I need a tie between the two body rails of a tracked dumper, about a third of the way forward along the frame. The rails are steel hollow sections, 100 mm high with 8 mm walls, and their inner faces are 784 mm apart.

Take the rails' underside as zero. Hoses pass just below, so stay above −10 mm. The tipping body comes down to 130 mm, so stay under that. Along the machine there is room to spare.

Worst case: the loaded body leans on one rail on a 25% side slope. Let this tie take all of it: 22 kN sideways, acting at the rail's top edge. It sits in mud and spray. We build 40 machines a year, one tie in each.

The tie has to hold two rails at their distance and stop them rolling over, in a slot 140 mm high. A sawn length of S355 hollow section does that with two square cuts and no other work. It is welded between the rails and painted with the frame.

I make it 100 mm high, the same as the rails, so its top and bottom lie flush with theirs and stay clear of hoses and body. It is 784 mm long and lies flat, 160 mm along the machine, which gives each end a long seam.

Strength doesn't size it. The push of 22 kN acts 50 mm above the tube's middle: 1.1 kNm on a section modulus of 135 cm³ is 8 MPa, and the direct stress is about 5 MPa. The wall is 10 mm.

The part in CadQuery (millimetres):

```python
"""Cross tube. It runs along Z from rail to rail; X lies along the machine, and Y points up from the tube's middle, 50 above the rails' underside."""

import cadquery as cq

RAIL, RAIL_X = (80, 100, 8), 432  # body rails, 864 from middle to middle
RAIL_IN = RAIL_X - RAIL[0] / 2
CROSS_TUBE = (160, 100, 10)


def hollow_section(size, length):
    """Rectangular tube to EN 10219 along Z."""
    w, h, wall = size
    bore = (
        cq.Workplane("XY")
        .rect(w - 2 * wall, h - 2 * wall)
        .extrude(length)
        .edges("|Z")
        .fillet(wall)
    )
    return (
        cq.Workplane("XY")
        .rect(w, h)
        .extrude(length)
        .edges("|Z")
        .fillet(2 * wall)
        .cut(bore)
    )


result = hollow_section(CROSS_TUBE, 2 * RAIL_IN)
```
